Two steel covers sit on the plastic hull of a deep-towed body, and each needs a soft layer beneath it; that makes four a year. The hull's outside radius is 385 mm. Each cover is 240 mm long, spans 34° of the hull and is held by four M6 screws in 6.6 mm holes, 100 mm fore and aft of its centre and 14° to each side. One cover has a 34 mm hole at its centre, through which a 10 mm instrument lead with a 25 mm plug rises and must not chafe. In cold, deep seawater the hull shrinks 0.48 % against the steel.

Each screw lies 100 mm along the hull and 94 mm round it from the centre, which is 137 mm away. Over that length the hull creeps 137 × 0.0048 = 0.66 mm under the steel. A 3 mm layer of EPDM takes that in shear, and keeps metal off plastic. EPDM stands seawater and sun.

The screws move with the hull, though, and 6.6 mm holes in the steel give them only 0.3 mm of room each way, so they would drag on the plastic for the last 0.36 mm. The covers' designer is therefore asked to open the four screw holes in each cover to 8 mm, which gives 1 mm; a plain 12 mm washer still spans them. The pad's own holes stay at 6.6 mm, as rubber gives way to a screw.

The pad is laser-cut flat and laid to the curve, since sheet this thin needs no mould. It follows the cover's outline, with 10 mm corners and four 6.6 mm screw holes. The centre hole is only 20 mm, so rubber stands 7 mm inside the steel's edge and the lead touches rubber first. The lead's 25 mm plug is pushed through by hand, which stretches the hole by a quarter. The plain cover can use the same pad, which leaves one piece to cut and stock.

The model, in FreeCAD:

```python
"""Cover pad."""

import math
import FreeCAD as App
import Part
from FreeCAD import Vector

HULL_R, SKIN = 385, 9.5  # 3/8 inch sheet
COVER_L = 240
COVER_ANGLE = 17
COVER_CORNER = 10
PAD_T = 3
COVER_SCREW_X = 100
COVER_SCREW_ANGLE = 14
PAD_CABLE_D = 20
CLEAR = {2.5: 2.7, 3: 3.4, 4: 4.5, 5: 5.5, 6: 6.6, 8: 9, 10: 11, 20: 21}


def sin(degrees):
    return math.sin(math.radians(degrees))


def cos(degrees):
    return math.cos(math.radians(degrees))


def around(angle, radius, x=0):
    """A place on a circle round the hull's axis, its z pointing outward."""
    turn = App.Rotation(Vector(1, 0, 0), 90 - angle)
    return App.Placement(turn.multVec(Vector(x, 0, radius)), turn)


def corners(x, y):
    return [(sx * x, sy * y) for sx in (-1, 1) for sy in (-1, 1)]


COVER_SCREWS = [around(90 + a, HULL_R, x) for x, a in corners(COVER_SCREW_X, COVER_SCREW_ANGLE)]


def curved_plate(inner_r, thickness, length, angle, corner):
    """A plate rolled about X, reaching angle to each side of the top."""
    outer_r = inner_r + thickness
    points = [
        Vector(x, r * sin(angle), r * cos(angle))
        for x, r in [
            (-length / 2, inner_r),
            (length / 2, inner_r),
            (length / 2, outer_r),
            (-length / 2, outer_r),
        ]
    ]
    profile = Part.Face(Part.makePolygon(points + points[:1]))
    plate = profile.revolve(Vector(0, 0, 0), Vector(1, 0, 0), 2 * angle)
    if corner:
        plate = plate.makeFillet(corner, [e for e in plate.Edges if abs(e.Length - thickness) < 1e-3])
    return plate


def hole(place, radius, depth):
    """A cutter reaching depth to each side of its place."""
    cutter = Part.makeCylinder(radius, 2 * depth, Vector(0, 0, -depth))
    return cutter.transformed(place.toMatrix())


PAD_PANEL = (HULL_R, PAD_T, COVER_L, COVER_ANGLE, COVER_CORNER)

pad = curved_plate(*PAD_PANEL)
holes = [hole(place, CLEAR[6] / 2, SKIN) for place in COVER_SCREWS]
holes.append(hole(around(90, HULL_R), PAD_CABLE_D / 2, SKIN))

result = pad.cut(holes)
Part.show(result)
```
